Three ABS beams that lie face to face in a toy robot must be held together by one piece, which a child pushes in and pulls out by hand with 20 N at most. Measured from the plane between the first two beams, the first fills 0.1 to 7.9 mm on one side, and the others fill 0.1 to 7.9 and 8.1 to 15.9 mm on the other; each has a 4.9 mm hole, with a counterbore 6.2 mm wide and 0.8 mm deep in both faces. At the worst place, in a track's frame, 2.5 N acts across the piece, 20 mm out from that plane on the long side, and 800,000 pieces are needed a year for indoor play.

The piece must snap, hold and come out again many times, so it is a springy pin, moulded in acetal. A 5.9 mm collar, 1.6 mm long, fills the two counterbores that meet at the plane and stops the pin there.

The 4.8 mm shank is loose in the holes. Each end is slotted into two prongs, whose 5.3 mm lips open in the last counterbore; their ramps alone take about 12 N on the way in and 15 N on the way out, to be tested. The prongs of the long leg grip only the outermost beam, so a second slot, a closed window, lets two 4.92 mm ribs press on the middle one. Their hold adds to the lips' 15 N when the pin is pulled out of both beams at once. At 4.96 mm, the size of the prongs' own ribs, they would hold with 6 to 12 N, and the pin would need 21 to 27 N, up to 7 N more than the child's 20 N. With 0.02 mm of squeeze in place of 0.06 they hold with 2 to 4 N, and the pin comes out with 17 to 19 N, to be tested too.

At that window 2.5 N x 18 mm = 45 N mm acts on about 5.7 mm³, or 8 MPa, which is low for acetal. The pin is moulded lying: the tool's halves form the slots, and two slides meet in the 3.2 mm bore.

The part in CadQuery (millimetres):

```python
"""Long pin."""

import cadquery as cq

PITCH = 8
PLAY = 0.1  # off each side of a piece
HOLE_D = 4.9
CBORE = 0.8
PIN_D, PIN_BORE, COLLAR_D, LIP_D, PIN_SLOT = 4.8, 3.2, 5.9, 5.3, 1.2
PRONG, LIP_W = 6.4, 2.4  # length of a pin's prongs, and width of the ribs and lips on their backs
RIB_D = HOLE_D + 0.06
WINDOW_RIB_D = HOLE_D + 0.02  # less than the prongs' ribs, as their hold adds to the lips' when the pin is pulled out


def turned(profile, way):
    """A profile of (diameter, z), revolved about Z."""
    points = [(d / 2, way * z) for d, z in profile]
    return cq.Workplane("XZ").polyline(points).close().revolve(360, (0, 0, 0), (0, 1, 0))


def backs(profile, way):
    """A ridge of (diameter, z) on each side of a pin, where its slots let it give."""
    return turned(profile, way).intersect(cq.Workplane("XY").box(2 * PITCH, LIP_W, 4 * PITCH))


def pin_slot(start, end, way):
    return (
        cq.Workplane("XZ")
        .center(0, way * (start + end) / 2)
        .slot2D(end - start, PIN_SLOT, 90)
        .extrude(PITCH, both=True)
    )


def pin_leg(length, way):
    """One leg of a friction pin, from its collar at z = 0. The shank is under the hole's size; two prongs carry a friction rib and a lip each.
    The lips bend them 0.23, with 6 N each: ramps of 33 and 40 degrees take a leg in with about 12 N and out with 15."""
    end, sunk = length - PLAY, PIN_D - 0.6
    catch, root = end - CBORE, length - PRONG
    shank = [(PIN_BORE, 0), (COLLAR_D, 0), (COLLAR_D, CBORE), (PIN_D, CBORE), (PIN_D, end - 0.3), (PIN_D - 0.3, end), (PIN_BORE, end)]
    ridge = [(sunk, catch - 4), (RIB_D, catch - 3), (RIB_D, catch), (LIP_D, catch + 0.2), (LIP_D, catch + 0.3), (PIN_D - 0.15, end), (sunk, end)]
    leg = turned(shank, way).union(backs(ridge, way)).cut(pin_slot(root, length + PIN_SLOT, way))
    if length > PITCH:  # the first beam on a long leg is held by two more ribs, over a window, with 2 to 4 N
        window = CBORE + 0.4, root - 1.2
        middle = sum(window) / 2
        ridge = [(sunk, middle - 1.5), (WINDOW_RIB_D, middle - 0.5), (WINDOW_RIB_D, middle + 0.5), (sunk, middle + 1.5)]
        leg = leg.union(backs(ridge, way)).cut(pin_slot(*window, way))
    return leg


length = 2 * PITCH

result = pin_leg(PITCH, -1).union(pin_leg(length, 1))
```
